The plastic nose of a robot needs a white guard on its right cheek, as seen from the front, to take scuffs and to make the machine's front easy to see.

The cheek is a flat upright face, 56 mm from its front corner to its rear edge. Its lower end slopes from a height of 168 mm at the front corner to 251 mm at the rear edge. At 430 mm there is a crease, above which the face leans back by 28° for another 110 mm.

Bosses for 4.2 mm tapping screws, with 8 mm heads, lie at these distances behind the front corner:

- 9 mm, at height 208
- 34 mm, at height 255
- 34 mm, at height 400
- 34 mm, 42 mm up the leaning face

An 11 mm hole, through which one of the nose's own screws is reached from straight ahead, opens in the cheek 9 mm behind the front corner, at height 288. It must stay free. A work light on a bracket stands close in front of the leaning face's rear half, from a height of 470 mm up.

It meets rain, disinfectant drift and light knocks. It must be replaceable without removing the nose. 20 a year.

Laser-cut 5052 sheet with one fold follows the cheek exactly. At 2 mm it is stiff enough, since the plastic backs all of it but a small lobe, and white coating over aluminium stands up to rain.

The strip covers the cheek's full 56 mm, and its lower edge follows the slope of the chin. A 28° bend with a 2 mm inside radius carries it over the crease. The upper part runs out to a narrow end, 88 mm above the bend.

The four holes are 5.5 mm for 4.2 mm screws, so 0.65 mm of play on each side absorbs the errors of fold and nose, and the 8 mm heads still cover them. All screws go in from outside, but the work light stands in the way of the top one's key and of the strip's upper end. To change the strip, first take the light off its bracket, by its two screws; the nose stays on.

The front edge has a notch of 17 × 35 mm, which leaves the nose screw's hole free, and a round lobe that reaches 19 mm past the corner. The nose's front turns away there by 25°, so the lobe's tip stands 8 mm off the plastic. Its root, 34 mm wide, bends for good only at about 200 N on the tip, which is more than a light knock. The blank is brushed while flat, and its outer edges are broken after folding.

CAD program (CadQuery, mm):

```python
"""Right nose strip, in its place on the robot: z is the height above the ground, -y is ahead, and the cheek's front corner stands at x = 82, y = -360."""

from math import cos, radians, sin, tan
import cadquery as cq

THIN, THIN_BEND = 2, 2
CLEAR = {3: 3.4, 4: 4.5, 5: 5.5, 6: 6.6, 8: 9, 10: 11}
NOSE_FACE = -360
NOSE_CREASE = 430
CHEEK_X, CHEEK_SWEEP, CHEEK_LEAN, CHIN_KNEE, CHIN_TIP = 82, 25, 28, 251, 168
STRIP_WIDTH, STRIP_SCREWS, STRIP_TOP_SCREW = 56, [(9, 208), (34, 255), (34, 400)], (6, 42)


def polar(r, angle):
    return r * cos(radians(angle)), r * sin(radians(angle))


CHEEK_PLANE = cq.Plane((CHEEK_X, NOSE_FACE, 0), polar(1, CHEEK_SWEEP), polar(1, CHEEK_SWEEP - 90))


def outline(plane, corners):
    """A closed outline on a plane through corners (x, y), or (x, y, radius); the first corner is sharp."""
    spots = [cq.Vector(*c[:2]) for c in corners]
    path = cq.Workplane(plane).moveTo(*corners[0][:2])
    for i in range(1, len(corners)):
        before, here, after = spots[i - 1], spots[i], spots[(i + 1) % len(spots)]
        if len(corners[i]) == 2:
            path = path.lineTo(here.x, here.y)
            continue
        r, a, b = corners[i][2], (before - here).normalized(), (after - here).normalized()
        half = a.getAngle(b) / 2
        start, end = here + a * (r / tan(half)), here + b * (r / tan(half))
        middle = here + (a + b).normalized() * (r / sin(half) - r)
        path = path.lineTo(start.x, start.y).threePointArc((middle.x, middle.y), (end.x, end.y))
    return path.close()


def make_right_nose_strip():
    lean = radians(CHEEK_LEAN)
    root, half = NOSE_CREASE - THIN_BEND * tan(lean / 2), STRIP_WIDTH / 2
    corners = [(0, root), (0, 306, 2), (17, 306, 2), (17, 271, 2), (0, 271, 2), (0, 226, 4), (-19, 222, 12), (-19, 196, 12), (0, 192, 4), (0, CHIN_TIP - 4, 1.5),
               (STRIP_WIDTH, CHIN_KNEE, 8), (STRIP_WIDTH, root)]
    cheek = outline(CHEEK_PLANE, corners).pushPoints(STRIP_SCREWS).circle(CLEAR[5] / 2).extrude(THIN)

    # the bend's section stands across the sheet, with its y along the sheet's normal
    section = cq.Plane(CHEEK_PLANE.toWorldCoords((0, root, 0)), CHEEK_PLANE.xDir, CHEEK_PLANE.yDir * -1)
    bend = (
        cq.Workplane(section)
        .rect(STRIP_WIDTH, THIN, centered=False)
        .revolve(CHEEK_LEAN, (0, -THIN_BEND), (-1, -THIN_BEND))
    )

    # the origin is the middle of the flange's root
    upper_plane = cq.Plane(
        CHEEK_PLANE.toWorldCoords((half, root + THIN_BEND * sin(lean), THIN_BEND * (cos(lean) - 1))),
        CHEEK_PLANE.xDir,
        CHEEK_PLANE.yDir * sin(lean) + CHEEK_PLANE.zDir * cos(lean),
    )
    upper = (
        outline(upper_plane, [(-half, 0), (half, 0), (half, 88, 3), (half - 12, 88, 3), (-half, 14, 10)])
        .pushPoints([STRIP_TOP_SCREW])
        .circle(CLEAR[5] / 2)
        .extrude(THIN)
    )
    return cheek.union(bend).union(upper)


result = make_right_nose_strip()
```
